When a breaker leaves its live 690 V contacts, this part drops 26 mm and covers six openings, 66 x 19 mm, in the screen before them; raised, it lets copper stubs of 60 x 15 through. From the cradle's middle and shelf, the openings are centred at 0 and 115 mm to either side, 129 and 239 up, and four 8 mm guides at 57.5, 135 and 230 up, hold the part in a 3.2 mm gap before the screen. Two levers, 207 to 210 out, carry it at 186 up when raised, and springs 214 out pull it down with up to 11 N in all; it must clear walls 217.5 out, 8 mm screw heads 170 out at 110 and 258 up, rails 191 to 195 out that reach 148 up, and the breaker 8.6 mm ahead of the screen, and 4,000 are needed a year.

Fingers must be kept from live metal, so the shutter is an insulator: flame-retardant polycarbonate, injection moulded in red as a warning.

Its six holes are 66 x 21 mm and leave 3 mm round each stub. A drop of 20 mm would already close the screen's openings; with 26 mm the solid plate overlaps their lower edges by 6 mm.

The body is 320 mm wide and passes between the screen's screw heads with 6 mm on each side. Only two ears go further out, to the levers and springs. They start 186 mm up, so even when down they stay 12 mm above the rails.

The plate is 2.7 mm thick in its 3.2 mm gap. Three ribs on the front, 3 mm high, keep so wide a plate straight, so that it does not jam, and still clear the breaker by 2.6 mm. Slots 8.3 mm wide run on the guides and are 1.5 mm longer than the travel needs. A 2 mm hole in each ear takes the spring's hook.

CAD program (CadQuery, mm):

```python
"""Shutter."""

import cadquery as cq

SIDES = (-1, 1)
POLE_PITCH = 115
POLES = (-POLE_PITCH, 0, POLE_PITCH)
UPPER_Z, LOWER_Z = 239, 129
STUB_W = 60
BAR_T = 15
HOOK_EYE = 2
SHUTTER_Y = 282
SHUTTER_TAB_Z = 186
SHUTTER_PEG = (283.25, 112)
SHUTTER_SPRING_X = 214
SHUTTER_EYE = (SHUTTER_PEG[0], SHUTTER_TAB_Z + 3)
SCREEN_Y = 285
SHUTTER_GUIDES = [(s * POLE_PITCH / 2, z) for s in SIDES for z in (135, 230)]
CLUSTERS = [(x, z) for x in POLES for z in (UPPER_Z, LOWER_Z)]


def mirrored(*half):
    """The corners of a symmetric outline from those of its right half, bottom to top."""
    return [*half, *[(-u, v) for u, v in half[::-1]]]


shutter = (
    cq.Workplane("XZ", origin=(0, SHUTTER_Y + 2.7, 0))
    .polyline(mirrored((160, 108), (160, SHUTTER_TAB_Z), (216.8, SHUTTER_TAB_Z), (216.8, 206), (160, 226), (160, 280)))
    .close()
    .extrude(2.7)
)
for radius, corners in (
    (3, [(160, 108), (160, SHUTTER_TAB_Z), (216.8, 206), (160, 280)]),
    (1, [(216.8, SHUTTER_TAB_Z)]),
    (6, [(160, 226)]),
):
    shutter = (
        shutter.edges("|Y")
        .filter(lambda e: (round(abs(e.Center().x), 3), round(e.Center().z, 3)) in corners)
        .fillet(radius)
    )

# ribs
ribs = (
    cq.Workplane("XZ", origin=(0, SHUTTER_Y, 0))
    .pushPoints([(0, 112), (0, 184), (0, 276)])
    .rect(300, 2.4)
    .extrude(3, taper=1)
)
shutter = (
    shutter.union(ribs)
    .edges(cq.selectors.BoxSelector((-152, SHUTTER_Y - 0.1, 110), (152, SHUTTER_Y + 0.1, 278), boundingbox=True))
    .fillet(0.8)
)

screen = cq.Workplane("XZ", origin=(0, SCREEN_Y, 0))
depth = SCREEN_Y - SHUTTER_Y
window = cq.Sketch().rect(STUB_W + 6, BAR_T + 6).vertices().fillet(2)
windows = screen.pushPoints(CLUSTERS).placeSketch(window).extrude(depth)
guides = (
    screen.pushPoints([(x, z + 13.25) for x, z in SHUTTER_GUIDES])
    .slot2D(27.5 + 8.3, 8.3, 90)
    .extrude(depth)
)
eyes = (
    screen.pushPoints([(s * SHUTTER_SPRING_X, SHUTTER_EYE[1]) for s in SIDES])
    .circle(HOOK_EYE / 2)
    .extrude(depth)
)

result = shutter.cut(windows).cut(guides).cut(eyes)
```
